- Closes the open fork of a hydraulic cable crimper and takes the whole crimping force. The user pulls it by hand to change dies or free a cable.
- Positions are from the fork's middle, along the pin.
- Fork: Ø63 outside, with reamed Ø15 holes through both cheeks. The cheeks start at 14.5, but a 10.4 wide die groove cuts them back to 17.3.
- Load: 78.5 kN upward from a saddle that touches only between 9 and 14.5 on each side.
- A spring ball, Ø3.5 and 7 to 14 N, presses on the pin at 22, on the side it is pulled from. It should hold the pin fully home.
- The pin must stop by itself when fully in.
- Gloved hands, grit and rain.
- Yearly need: 5,000.

Bending decides this part. Each side carries 39.25 kN at 11.75 mm from the middle. If the cheek takes it 2 mm beyond the groove's floor, the arm is 7.5 mm and the stress on Ø14.85 is about 920 MPa. That calls for 42CrMo4, turned and hardened to 48 HRC, with a yield near 1,350 MPa.

Ø14.85 leaves 0.15 mm in the holes, so the pin still slides with dirt on it. The shank is 65 mm long. Its tip stands 2 mm out of the far cheek, so the 1.5 mm lead-in chamfer lies outside and the full diameter bears.

A Ø15.6 collar cannot enter the hole and sets the depth. Beyond it a knurled Ø16.5 end, 14.5 mm long, gives the fingers a grip. The ball drops into a round groove, Ø13 at its bottom, 55.5 mm from the tip. There it lies inside the cheek, past the peak of the bending.

CAD program (CadQuery, mm):

```python
"""Cross pin, along Z from its tip at z = 0. The fork's middle is at z = 33.5."""

import cadquery as cq

LEAD = 0.5
DETENT_X = 22
PIN_D, PIN_L, PIN_TIP, PIN_SHANK, PIN_COLLAR = 14.85, 86, -33.5, 65, 15.6
PIN_KNOB, PIN_KNOB_AT, PIN_CHAMFER, PIN_DOME = 16.5, 71.5, 1.5, 3
PIN_NECK, PIN_NECK_AT, PIN_GROOVE_R = 14.3, 68.5, 1.5
PIN_GROOVE = 13  # for the detent


def turned(outline):
    """Revolves the corners (diameter, z) about Z."""
    return (
        cq.Workplane("XZ")
        .polyline([(d / 2, z) for d, z in outline])
        .close()
        .revolve(360, (0, 0, 0), (0, 1, 0))
    )


def cove(d, at, radius):
    """The room that a full-radius tool leaves, down to the diameter d."""
    return (
        cq.Workplane("XZ")
        .moveTo(d / 2 + radius, at)
        .circle(radius)
        .revolve(360, (0, 0, 0), (0, 1, 0))
    )


PIN_OUTSIDE = [(PIN_D - 2, 0), (PIN_D, PIN_CHAMFER), (PIN_D, PIN_SHANK), (PIN_COLLAR, PIN_SHANK + LEAD), (PIN_COLLAR, PIN_KNOB_AT - PIN_CHAMFER),
               (PIN_KNOB, PIN_KNOB_AT), (PIN_KNOB, PIN_L)]
PIN_GROOVES = [(PIN_GROOVE, DETENT_X - PIN_TIP, PIN_GROOVE_R), (PIN_NECK, PIN_NECK_AT, PIN_GROOVE_R)]

# the knob's diamond knurl is drawn plain
pin = turned([(0, 0), *PIN_OUTSIDE, (0, PIN_L)]).faces(">Z").edges().fillet(PIN_DOME)
for groove in PIN_GROOVES:
    pin = pin.cut(cove(*groove))

result = pin
```
